- Closes the cable box at the back of a robot's base and carries its plugs.
- Datum: centre of the box's opening, 150 wide and 76 high, in a milled iron face with M5 threads on 172 × 94.
- Two rectangular sockets: body 34 × 59, flange 43 × 93 and 4 thick, M4 screws 8 long on 32 × 83.
- One battery pack, 30 × 60 and 50 deep, kept inside the box, with two M4 threads 44 apart.
- An earth stud is welded on.
- Plugs are pulled by hand at service; dust and weld spatter outside.
- 120 a year.

The opening is 150 wide, so both sockets fit upright side by side, 46 mm either side of the middle, with the battery between them. The box then needs only one cover, and plugs, battery and earth come off with it.

It is a flat laser-cut S235 plate, 190 × 112, overlapping the opening by 18 to 20 mm. Steel also takes the welded earth stud.

Thickness follows from the socket screws. Their holes are 83 mm apart, so they end over the iron rim and can't have nuts. They thread into the plate itself: 8 mm screws through a 4 mm flange leave 4 mm of thread, and 5 mm of plate keeps the tips off the iron. The windows are 35 × 60, half a millimetre clear of the bodies on each side.

Laser-cut edges are sharp, and the outer ones stand 5 mm proud of the iron where hands pull the plugs. So all of them are broken by 0.3 mm on both faces, on the deburring brush, before the stud is welded on. At the socket screws this takes 0.3 mm of the 4 mm of thread and leaves 3.7 mm, over five turns.

The model, in build123d:

```python
"""Plug plate."""

import math
from build123d import *

X = Vector(1, 0, 0)
Y = Vector(0, 1, 0)
CUT = Mode.SUBTRACT


def seat(way, x=0, y=0, z=0):
    """A place on a face: its z points out of the face."""
    return Plane((x, y, z), x_dir=Y if abs(way.X) == 1 else X, z_dir=way).location


def corners(on, width, length):
    return [on * Pos(i * width / 2, j * length / 2) for i in (-1, 1) for j in (-1, 1)]


def span(x0, x1, y0, y1, radius=0):
    return [(x0, y0, radius), (x1, y0, radius), (x1, y1, radius), (x0, y1, radius)]


def oblong(width, length, radius=0):
    return span(-width / 2, width / 2, -length / 2, length / 2, radius)


CLEAR = {3: 3.4, 4: 4.5, 5: 5.5, 6: 6.6, 8: 9, 10: 11, 12: 13.5, 16: 17.5}  # ISO 273, medium
BASE_BACK = -270
PLUG_FACE = seat(-X, BASE_BACK, 0, 66)
PLUG_PLATE, PLUG_SCREWS, PLUG_ROW = (190, 112, 5), corners(PLUG_FACE, 172, 94), (-46, 46)
SOCKET_HOLES = (32, 83)
SOCKET_WINDOW = (35, 60)
EDGE = 0.3  # laser-cut edges are broken on the deburring brush, as hands meet them


def outline(points, plane=Plane.XY):
    """A face through corners (x, y) or (x, y, radius)."""
    ends, corner = [], [Vector(p[0], p[1]) for p in points]
    for k, p in enumerate(points):
        here, radius = corner[k], p[2] if len(p) > 2 else 0
        back, on = (corner[k - 1] - here).normalized(), (corner[(k + 1) % len(corner)] - here).normalized()
        if radius:
            half = math.radians(back.get_angle(on)) / 2
            run, rise = radius / math.tan(half), radius / math.sin(half) - radius
            ends.append((here + back * run, here + (back + on).normalized() * rise, here + on * run))
        else:
            ends.append((here,))
    edges = []
    for this, following in zip(ends, ends[1:] + ends[:1]):
        if len(this) == 3:
            edges.append(Edge.make_three_point_arc(*this))
        if (following[0] - this[-1]).length > 1e-6:
            edges.append(Edge.make_line(this[-1], following[0]))
    face = Face(Wire(edges))
    return plane * (face if face.normal_at().Z > 0 else -face)


def stepped(start, *steps):
    """The profile of a shaft that begins at z = start: each step is (diameter, z of its end)."""
    points = [(0, start)]
    for d, end in steps:
        points += [(d, points[-1][1]), (d, end)]
    return points + [(0, points[-1][1])]


def block(points, low, high, on=Location(), mode=Mode.ADD, taper=0):
    """Extrudes an outline from z = low to z = high of a place."""
    plane = Plane(on * Pos(0, 0, low))
    extrude(outline(points, plane), abs(high - low), dir=plane.z_dir * math.copysign(1, high - low), taper=taper, mode=mode)


def bore(places, d, depth, above=0, lead=0):
    """Plain holes that go in from faces, with a lead-in where something is fitted."""
    profile = [(0, -depth), (d, -depth), (d, -lead), (d + 2 * lead, 0), (d + 2 * lead, above + 0.1), (0, above + 0.1)] if lead else stepped(-depth, (d, above))
    with Locations(*places):
        add(Solid.revolve(outline([(p[0] / 2, p[1]) for p in profile], Plane.XZ), 360, Axis.Z), mode=CUT)


BATTERY_SCREWS = [Pos(0, y) for y in (-22, 22)]

with BuildPart() as plate:
    block(oblong(*PLUG_PLATE[:2], 8), 0, PLUG_PLATE[2])
    bore([PLUG_FACE.inverse() * p for p in PLUG_SCREWS], CLEAR[5], 0, PLUG_PLATE[2])
    for x in PLUG_ROW:
        block(oblong(*SOCKET_WINDOW, 3), 0, PLUG_PLATE[2], Pos(x, 0), CUT)
        bore(corners(Pos(x, 0), *SOCKET_HOLES), 4, 0, PLUG_PLATE[2])
    bore(BATTERY_SCREWS, CLEAR[4], 0, PLUG_PLATE[2])
    chamfer([edge for k in (0, -1) for edge in plate.faces().sort_by(Axis.Z)[k].edges()], EDGE)

result = plate.part
```
